A robot speaks announcements through the side of its body, and this part covers and carries the loudspeaker. The body wall is 3 mm thick, with its outer face about 183 mm from the body's middle plane at the speaker's height, and curves gently from top to bottom. It has a 67 mm round hole.

The loudspeaker has a 64 mm frame, a 44 mm cone and four screw holes for 2.9 × 9.5 mm tapping screws on a 56 mm circle. It weighs 70 g, is weatherproof, and has nothing else to hold it. The outside meets rain and passing sleeves, so nothing should stand more than 10 mm off the wall. Quantity: 100 a year.

One piece can be both grille and bracket. Printed in PA12, it needs no tool and its back can copy the curved wall, with 0.1 mm left for adhesive.

A 78 mm disc covers the hole and overlaps it by 5.5 mm all round for the bond. It stands about 6 mm off the wall at its middle and about 8.5 mm near its top, where the wall leans away, with a 3 mm rounded edge so that sleeves slide past. A 66.4 mm spigot passes the hole and ends 172 mm from the middle plane, 8 mm inside the wall, where the loudspeaker's frame seats.

The spigot's bore is 46 mm, just over the cone, which leaves a thick ring for four 2.3 mm pilot holes, 10 mm deep. The front is 2.5 mm thick and has 37 sound holes of 1.8 mm in three rings round a middle one. They are short enough to blow free of powder. Their open area is only 94 mm², so loudness is to be tried on the first one.

CAD program (CadQuery, mm):

```python
"""Speaker grille."""

import math
import cadquery as cq

BODY_L = 530
BODY_W = 370
BODY_CORNER = 122
BODY_END_R = 600
SHELL_Z, RIM_Z = 243, 515
SHELL_ROWS = [(SHELL_Z, 4), (310, 1), (375, 0), (440, 1), (480, 3), (RIM_Z, 7)]  # height, inset from the widest outline
DISC_Z = 459
DISC_D = 78
DISC_PROUD = 4
DISC_HOLE = 67
SPEAKER_Y, SPEAKER_SCREW_R = 172, 28


def circle_of(count, radius, start=0):
    turns = [math.radians(start + 360 * k / count) for k in range(count)]
    return [(radius * math.cos(turn), radius * math.sin(turn)) for turn in turns]


def rods(d, z0, z1, spots=((0, 0),)):
    return cq.Workplane("XY", origin=(0, 0, z0)).pushPoints(spots).circle(d / 2).extrude(z1 - z0)


def plan(inset, z=0):
    """The body's outline from above: straight sides, round corners, bowed ends."""
    y = BODY_W / 2 - BODY_CORNER
    bow = cq.Vector(math.sqrt((BODY_END_R - BODY_CORNER) ** 2 - y ** 2), y)
    centre, r = cq.Vector(BODY_L / 2 - BODY_END_R, 0) + bow, BODY_CORNER - inset
    up = cq.Vector(0, 1)
    corner = [centre + way.normalized() * r for way in (bow, bow.normalized() + up, up)]
    end = [*((p.x, -p.y) for p in corner[::-1]), (BODY_L / 2 - inset, 0), *((p.x, p.y) for p in corner)]
    outline = cq.Workplane("XY", origin=(0, 0, z)).moveTo(*end[0])
    for side in (1, -1):
        points = [(side * px, side * py) for px, py in end]
        for k in (0, 2, 4):
            outline = outline.threePointArc(points[k + 1], points[k + 2])
        outline = outline.lineTo(-points[-1][0], points[-1][1])
    return outline.wire().val()


def barrel(wall=0):
    """The white body as a solid, less a wall."""
    return cq.Workplane(obj=cq.Solid.makeLoft([plan(inset + wall, z) for z, inset in SHELL_ROWS]))


def side_disc():
    """A round-edged disc that follows the shell, on a hollow spigot; z runs outward from the body's middle plane."""
    face = BODY_W / 2 + DISC_PROUD
    # the body turned so that its +y is z and its height is y
    body = barrel(-0.1).translate((0, 0, -DISC_Z)).rotate((0, 0, 0), (0, 1, 1), 180)
    return (
        rods(DISC_D, SPEAKER_Y, face)
        .faces(">Z").edges().fillet(3)
        .cut(body)
        .union(rods(DISC_HOLE - 0.6, SPEAKER_Y, face - 3))
        .faces("<Z").edges().chamfer(0.6)
        .cut(rods(46, SPEAKER_Y, face - 2.5))
    )


holes = [spot for ring in (1, 2, 3) for spot in circle_of(6 * ring, 6.5 * ring)]
grille = (
    side_disc()
    .cut(rods(1.8, SPEAKER_Y, BODY_W, [(0, 0), *holes]))  # sound holes
    .cut(rods(2.3, SPEAKER_Y, SPEAKER_Y + 10, circle_of(4, SPEAKER_SCREW_R, 45)))
)

result = grille
```
